A drive platform has a hand lever that tensions a spring. The lever needs a fixed pivot on the deck, and this part carries it.

- The deck is aluminium, 5 mm thick, flat on top, and can be drilled and countersunk from below. There is room for a foot 50 mm long (along the spring) and 14 mm deep.
- The pivot's axis is horizontal, square to the spring, 28.5 mm above the deck.
- The pivot runs in a flanged bush of 11.04 mm outside diameter. It is 10.2 mm long behind its flange, and its far end must not lie below the surface.
- The lever turns beside the post, 3.3 mm from its face.
- The spring pulls with up to 360 N along the deck, in a plane 33.5 mm from the middle of the post's thickness, so it also twists the post.

Indoor use. Two of them a year.

The post is a plain block of 6061, 35 x 10 x 40 mm, milled from bar. Its 10 mm thickness comes from the bush, whose end then stands 0.2 mm proud. The 11 mm bore lies 28.5 mm up and has 6 mm of metal above it.

Two M5 screws come up through the deck into blind threads, 20 mm apart and 13 mm deep. They end well below the bore.

The pull tips the post with 360 × 28.5 = 10.3 N m. The block is 35 mm long in that direction, so the farther screw is 27.5 mm from the tipping edge and takes about 350 N.

The twist is the larger load: 360 × 33.5 = 12.1 N m, or 600 N sideways at each screw. Friction under the tightened post must hold that, so the screws need their full torque and threadlocker.

CAD program (FreeCAD, mm):

```python
"""Spring post."""

import math
import FreeCAD as App
import Part
from FreeCAD import Vector

PITCH = {2: 0.4, 2.5: 0.45, 3: 0.5, 4: 0.7, 5: 0.8, 6: 1}
ROCKER_AT = (50, 62)
SPRING_ARM = 45
ROCKER_ANGLE = 55
ROCKER_HUB = (16, 10)
ROCKER_BORE = 11
CRANK = 24
PAST_CENTRE = 8
POST = (35, ROCKER_HUB[1], 40)
POST_SCREWS = 10


def polar(r, angle):
    return r * math.cos(math.radians(angle)), r * math.sin(math.radians(angle))


def blind_tap(d, depth):
    """A tapped hole up from z = 0, drilled deeper than its thread."""
    core = (d - PITCH[d]) / 2
    drilled = depth + 1.5 * PITCH[d] + 0.25
    thread = Part.makeCylinder(d / 2, depth)
    drill = Part.makeCylinder(core, drilled)
    tip = Part.makeCone(core, 0, 0.36 * core, Vector(0, 0, drilled))
    return thread.multiFuse([drill, tip]).removeSplitter()


SPRING_EYE = polar(SPRING_ARM, ROCKER_ANGLE)
SPRING_UP = ROCKER_AT[1] - SPRING_EYE[1]
LEVER_UP = SPRING_UP + polar(CRANK, PAST_CENTRE)[1]
EDGE_TAP = 12

post = Part.makeBox(*POST, Vector(-POST[0] / 2, -POST[1] / 2, 0))
post = post.cut(Part.makeCylinder(ROCKER_BORE / 2, POST[1] + 2, Vector(0, -POST[1] / 2 - 1, LEVER_UP), Vector(0, 1, 0)))
for x in (-POST_SCREWS, POST_SCREWS):
    post = post.cut(blind_tap(5, EDGE_TAP + 1).translated(Vector(x, 0, 0)))

result = post
Part.show(result)
```
